Three busbars and two breaker rails in a distribution board are carried by a cross member at top and bottom. From its centre line it seats three insulators with 22 mm feet at x 0 and ±35, held by M6 screws from behind, and two rails with 27 mm wide floors at x ±123.5, held by M5 screws driven from the front; this seat lies 44 mm in front of two uprights, 25 mm wide and centred at x ±155, each with two M5 screws 20 mm apart along the upright. Fitters assemble it by hand and may press with 100 N on the middle busbar's screw, the frame must stay square and earthed, and the yearly need is 4,000.

Everything on the bridge needs one flat seat, 44 mm above the uprights. One strip of 1.5 mm galvanised DX51D steel is laser cut and folded into deck, legs and feet. It stays unpainted, so the frame conducts earth.

The deck is 284 mm long. Its flat ends at x 139, just past the rails' floors at x 137. It is 32 mm wide, which leaves 26 mm of flat for the 22 mm insulators.

Two flanges 11 mm deep stiffen it. A push of 100 N at the middle hole gives 100 × 282 / 4 over about 90 mm³, or 78 MPa. Without flanges that section has 9.5 mm³: the stress would be about 740 MPa, and the deck would yield.

Two screws in each foot keep the frame from racking, and their 6 mm holes leave room to align it. The 6.4 mm holes under the rails take clinch nuts, so nobody has to hold a nut behind the deck.

CAD program (build123d, mm):

```python
"""Bus bridge."""

from math import acos, atan2, cos, degrees, radians, sin, tan
from build123d import *

SIDES = (-1, 1)
SHEET, BEND_R = 1.5, 1.5
FOLD = SHEET + BEND_R
RELIEF = 2
UPRIGHT_X = 155
UPRIGHT_Z = 32
UPRIGHT_W = 25
DECK = 76  # the deck's face; like UPRIGHT_Z, measured from the back of the board's box
BRIDGE_L, BRIDGE_FLANGE = 284, 11
BUS_BRIDGE_W = 32
FOOT_PITCH = 20
FOOT_HOLE = 6
INSULATOR_HOLE = 6.6
CLINCH_HOLES = {3: 4.2, 4: 5.4, 5: 6.4}  # by the nut's thread
RAIL_X = 123.5
PHASE_PITCH = 35
PHASES = (-PHASE_PITCH, 0, PHASE_PITCH)


def polar(r, angle):
    return Vector(r * cos(radians(angle)), r * sin(radians(angle)))


def heading(v):
    return degrees(atan2(v.Y, v.X))


def outline(points, plane=Plane.XY):
    """A sketch inside these corners; a third number is a corner's radius."""
    if sum(a[0] * b[1] - a[1] * b[0] for a, b in zip(points, points[1:] + points[:1])) < 0:
        points = points[::-1]
    corners, edges, ends = [Vector(*p[:2]) for p in points], [], []
    for k, (p, given) in enumerate(zip(corners, points)):
        if len(given) < 3:
            ends.append((p, p))
            continue
        u, v = (corners[k - 1] - p).normalized(), (corners[(k + 1) % len(corners)] - p).normalized()
        r, half = given[2], acos(u.dot(v)) / 2
        ends.append((p + u * (r / tan(half)), p + v * (r / tan(half))))
        edges.append(Edge.make_three_point_arc(ends[-1][0], p + (u + v).normalized() * (r / sin(half) - r), ends[-1][1]))
    edges += [Edge.make_line(a[1], b[0]) for a, b in zip(ends, ends[1:] + ends[:1]) if (a[1] - b[0]).length > 1e-6]
    face = Face(Wire(edges))
    return plane * (face if face.normal_at().Z > 0 else -face)


def oblong(x0, x1, y0, y1, plane=Plane.XY, r=0):
    return outline([(*p, r) if r else p for p in ((x0, y0), (x1, y0), (x1, y1), (x0, y1))], plane)


def disc(x, y, d, plane=Plane.XY):
    return plane * Face(Wire.make_circle(d / 2, Plane((x, y, 0))))


def folded(path, t, r, plane=Plane.XY):
    """The section of a sheet t thick whose middle follows the path, with inside radius r at each bend."""
    points = [Vector(*p) for p in path]
    ways = [heading(b - a) for a, b in zip(points, points[1:])]
    sides = {1: [], -1: []}
    for p, before, after in zip(points, ways[:1] + ways, ways + ways[-1:]):
        bend = (after - before + 180) % 360 - 180
        for side, corners in sides.items():
            q = p + polar(t / 2 / cos(radians(bend / 2)), before + bend / 2 + side * 90)
            corners.append((q.X, q.Y, r if bend * side > 0 else r + t) if abs(bend) > 1e-6 else (q.X, q.Y))
    return outline(sides[-1] + sides[1][::-1], plane)


def both_sides(half):
    """A path or outline from its right half."""
    return [(-p[0], *p[1:]) for p in half[::-1]] + list(half)


CUT = Mode.SUBTRACT
MID = SHEET / 2
BRIDGE_PATH = both_sides([(BRIDGE_L / 2 - MID, -MID), (BRIDGE_L / 2 - MID, UPRIGHT_Z - DECK + MID), (UPRIGHT_X + UPRIGHT_W / 2 - 1, UPRIGHT_Z - DECK + MID)])


def flange_path(width):
    return both_sides([(width / 2 - MID, -MID), (width / 2 - MID, -BRIDGE_FLANGE)])


width = BUS_BRIDGE_W
feet = [-FOOT_PITCH / 2, FOOT_PITCH / 2]
holes = [(x, INSULATOR_HOLE) for x in PHASES] + [(s * RAIL_X, CLINCH_HOLES[5]) for s in SIDES]

flange_x = BRIDGE_L / 2 - FOLD - RELIEF
with BuildPart() as member:
    extrude(folded(BRIDGE_PATH, SHEET, BEND_R, Plane.XZ), width / 2, both=True)
    for s in SIDES:
        extrude(oblong(-flange_x - SHEET, flange_x + SHEET, s * (width / 2 - FOLD - 1), s * width), -SHEET, mode=CUT)
    extrude(folded(flange_path(width), SHEET, BEND_R, Plane.YZ), flange_x, both=True)
    extrude([disc(x, 0, d) for x, d in holes], -SHEET, mode=CUT)
    with Locations(*[(s * UPRIGHT_X, y) for s in SIDES for y in feet]):
        Hole(FOOT_HOLE / 2)

result = member.part
```
